This panel fills the lower left corner of a toy pickup's nose and carries the foot of its bumper. Datum: the lower of two pin holes in the front wall, at the wall's face. The second hole is 8 mm above it; both are 4.9 mm with counterbores of 6.2 × 0.8, in a wall 7.8 thick.

The bumper's bars sit on an upright 4.98 mm friction pin. Your panel holds the pin's lowest 8 mm, centred 8 above the datum, 8 outward and 4.1 in front of the wall. The bars begin 12.1 above the datum. Toward the car's middle a post leaves 4.1 mm. Outward, the front wheel's inner side is 36 mm away, and the panel should reach close to it. The front end of the wheel arch comes down in between: it lies 28.1 to 35.9 outward, from 1.2 behind the wall's face to 6.2 in front, and its underside is 1.1 above the datum. Expect knocks against furniture. It is fitted by hand, 30,000 a year.

The bumper's pin decides the inside of this panel, and the wheel and its arch decide the outline. It is an ABS shell of 1.4 mm with two split pegs, 8 mm apart, on its back. Two pegs also stop it from turning when the bumper is knocked.

A lug beside them has a pin hole that opens upward, where the bumper's pin snaps in. A side core forms that hole; everything else follows the mould's main pull.

The top edge ends 11.6 mm above the lower peg, 0.5 under the bars; the lug stands 0.3 higher and clears them by just under 0.2. The inner edge stays 0.4 off the post. Outward, the panel narrows to a wing that reaches 34 mm, 2 short of the wheel. The wing passes 0.7 under the end of the arch, and the edge above it stops 0.6 short of the arch. The face curves back toward the wheel by a radius of 44 mm and slopes away along its lower edge. It has two slits of 1.2 mm and one more pin hole.

The model, in build123d:

```python
"""Left apron. The origin lies on the lower peg's axis, 4.1 in front of the brief's datum; x points up and z forward."""

import functools
import math
from build123d import *

PITCH = 8
BEAM_T = 7.8  # along the holes
HOLE_D = 4.9
RECESS_D, RECESS_H = 6.2, 0.8  # takes a pin's collar or lip
LAND = BEAM_T / 2 - RECESS_H  # half of a hole's bearing length
PIN_D = 4.98
LIP_RAMP = 0.4
SLOT_W = 1.2
TUBE_D = 7.4  # a peg's shoulder is 0.6 less
DRAFT = 0.6
SLOPE = math.tan(math.radians(DRAFT))
BOTTOM = (Align.CENTER, Align.CENTER, Align.MIN)
Y = Vector(0, 1, 0)


def turned(points, plane=Plane.XY):
    """A solid of revolution about the plane's normal, from (radius, height) corners."""
    with BuildPart() as body:
        with BuildSketch(Plane(plane.origin, plane.x_dir, -plane.y_dir)):
            with BuildLine():
                Polyline(*points, close=True)
            make_face()
        revolve(axis=Axis(plane.origin, plane.z_dir))
    return body.part


@functools.cache
def pin_hole():
    """The system's hole, along z, with a recess at each end."""
    r, big, end = HOLE_D / 2, RECESS_D / 2, PITCH / 2
    half = [(r + SLOPE * LAND, LAND), (big - 0.05, LAND), (big, end), (0, end)]
    return turned([*[(a, -h) for a, h in half[::-1]], (r, 0), *half])


def barbs(profile, rise, plane=Plane.YZ):
    """A lip for two prongs: one round (radius, height) outline moved outward on each, so that it passes a round hole when they give."""
    one = turned([(0, profile[0][1]), *profile, (0, profile[-1][1])], plane)
    with BuildPart() as both:
        with Locations(Y * rise, Y * -rise):
            add(one)
    return both.part


WALL = 1.4
PEG_L, PEG_BORE, PEG_BEAD, PEG_SLOT_L = 8, 2.8, 0.24, 6.5  # split pegs on the hidden side; a ramped bead catches in a recess, and leaves the mould once the core of bore and slot is drawn
BOSS_D, BOSS_SLOPE = 8.2, math.tan(math.radians(1))
DEEP = 24  # reach of tools that pass right through a panel


def peg(top):
    """A shouldered peg that hangs from z = top into the pin hole of the layer below."""
    neck, tip = -BEAM_T / 2, -BEAM_T / 2 - PEG_L
    r = lambda z: PIN_D / 2 + SLOPE * (z + PITCH)
    crest = tip + 0.45
    with BuildPart() as part:
        add(turned([(0, crest), (r(crest), crest), (r(neck - RECESS_H), neck - RECESS_H), (r(neck) + 0.2, neck), (TUBE_D / 2 - 0.3, neck), (TUBE_D / 2 - 0.3 + SLOPE * (top - neck), top), (0, top)]))
        add(barbs([(r(crest) - PEG_BEAD - 0.03, crest + LIP_RAMP), (r(crest), crest), (r(crest) - 0.35, tip)], PEG_BEAD, Plane.XY))
    return part.part


def peg_core(top):
    """A peg's bore and slot."""
    tip = -BEAM_T / 2 - PEG_L
    with BuildPart() as core:
        add(turned([(0, tip), (PEG_BORE / 2, tip), (PEG_BORE / 2 - SLOPE * (top - tip), top), (0, top)]))
        with BuildSketch(Plane.XY.offset(tip)):
            Rectangle(RECESS_D, SLOT_W)
        extrude(amount=PEG_SLOT_L, taper=DRAFT)
    return core.part


def boss(top):
    """The tube round a pin hole that opens in a panel's face."""
    return turned([(0, -BEAM_T / 2), (BOSS_D / 2, -BEAM_T / 2), (BOSS_D / 2 + BOSS_SLOPE * (top + BEAM_T / 2), top), (0, top)])


def lug(count, top, depth=2 * LAND + RECESS_H):
    """A lug under a panel for a row of pin holes that open toward +x; a pin's lip catches behind it."""
    with BuildPart() as part:
        with BuildSketch(Plane.XY.offset(-BEAM_T / 2)):
            with Locations((depth / 2 - LAND + 0.05, 0)):
                Rectangle(depth - 0.2, count * PITCH - 0.5)
        extrude(amount=top + BEAM_T / 2, taper=-DRAFT)
        fillet(part.edges().filter_by(Axis.X).group_by(Axis.Z)[0], 3.5)
    return part.part


def lug_holes(lugs):
    """Each hole of the lugs (x, y, z, angle, count), with z along the hole and outward."""
    return [Pos(x, y, z) * Rot(Z=angle) * Pos(Y=(n - (count - 1) / 2) * PITCH) * Rot(Y=90) for x, y, z, angle, count in lugs for n in range(count)]


def skin(rows, inset=0.0):
    """All that lies under a panel's face, or inset below it. A row is (x, y0, y1, height, r0, r1): flat from y0 to y1, falling away by those radii."""
    sweep = math.radians(72)
    with BuildPart() as body:
        for x, y0, y1, height, r0, r1 in rows:
            with BuildSketch(Plane.YZ.offset(x)):
                with BuildLine():
                    feet = []
                    for y, r, way in ((y0, r0, -1), (y1, r1, 1)):
                        arc = [(y + way * (r - inset) * math.sin(a), height - r + (r - inset) * math.cos(a)) for a in (0, sweep / 2, sweep)]
                        feet.append((arc[2][0] + way * (arc[2][1] + 3 * DEEP) / math.tan(sweep), -3 * DEEP))
                        ThreePointArc(*arc)
                        Line(arc[2], feet[-1])
                    Line((y0, height - inset), (y1, height - inset))
                    Line(*feet)
                make_face()
        loft(ruled=True)
    return body.part


def fairing(rows, outline, holes=(), pegs=(), lugs=(), slits=(), skirts=(), trim=()):
    """A curved panel: the skin over rows, cut to an outline. holes (x, y, z) open in its face; slits and skirts are (x, y, length, width); trim blunts a steep edge under the line through two points."""
    under = skin(rows, WALL)
    fittings = [Pos(*at) * boss(DEEP) for at in holes] + [Pos(*at) * peg(DEEP) for at in pegs]
    fittings += [Pos(x, y, z) * Rot(Z=angle) * lug(count, DEEP) for x, y, z, angle, count in lugs]
    fittings += [extrude(Pos(x, y, -BEAM_T / 2) * Rectangle(a, b, mode=Mode.PRIVATE), DEEP, taper=-DRAFT, mode=Mode.PRIVATE) for x, y, a, b in skirts]
    with BuildPart() as room:
        add(under)
        if trim:
            ConvexPolyhedron([(x, y + out, z - down) for x, y, z in trim for out in (0, PITCH) for down in (0, DEEP)])
        add(fittings, mode=Mode.SUBTRACT)
    with BuildPart() as part:
        with BuildSketch() as plan:
            with BuildLine():
                Polyline(*outline, close=True)
            make_face()
            fillet(plan.vertices(), 1.2)
        extrude(amount=DEEP, both=True)
        add(fittings)
        add(skin(rows), mode=Mode.INTERSECT)
        add(room.part, mode=Mode.SUBTRACT)
        for at in pegs:
            add((Pos(*at) * peg_core(DEEP)) & under, mode=Mode.SUBTRACT)
        if holes or lugs:
            with Locations(*holes, *lug_holes(lugs)):
                add(pin_hole(), mode=Mode.SUBTRACT)
        for x, y, z in holes:
            with Locations((x, y, z + PITCH / 2)):
                Cone(RECESS_D / 2, RECESS_D / 2 + BOSS_SLOPE * DEEP, DEEP, align=BOTTOM, mode=Mode.SUBTRACT)
        for x, y, a, b in slits:
            with Locations((x, y)):
                Box(a, b, 2 * DEEP, mode=Mode.SUBTRACT)
    return part.part


APRON = dict(  # x up, y toward the middle of the car
    rows=[(-14, -11, 2, 0, 44, 30), (-4.5, -11, 2, 4.4, 44, 30), (14, -11, 2, 4.4, 44, 30)],
    outline=[(11.6, 3.7), (-11, 3.7), (-9, -22), (-2, -34), (0.4, -34), (0.4, -27.5), (11.6, -27.5)],
    holes=[(-4, -12, -1)],
    pegs=[(0, 0, 0), (8, 0, 0)],
    lugs=[(8, -8, 0, 0, 1)],
    slits=[(2.4, -17, 1.2, 16), (5.8, -19, 1.2, 12)],
)

result = fairing(**APRON)
```
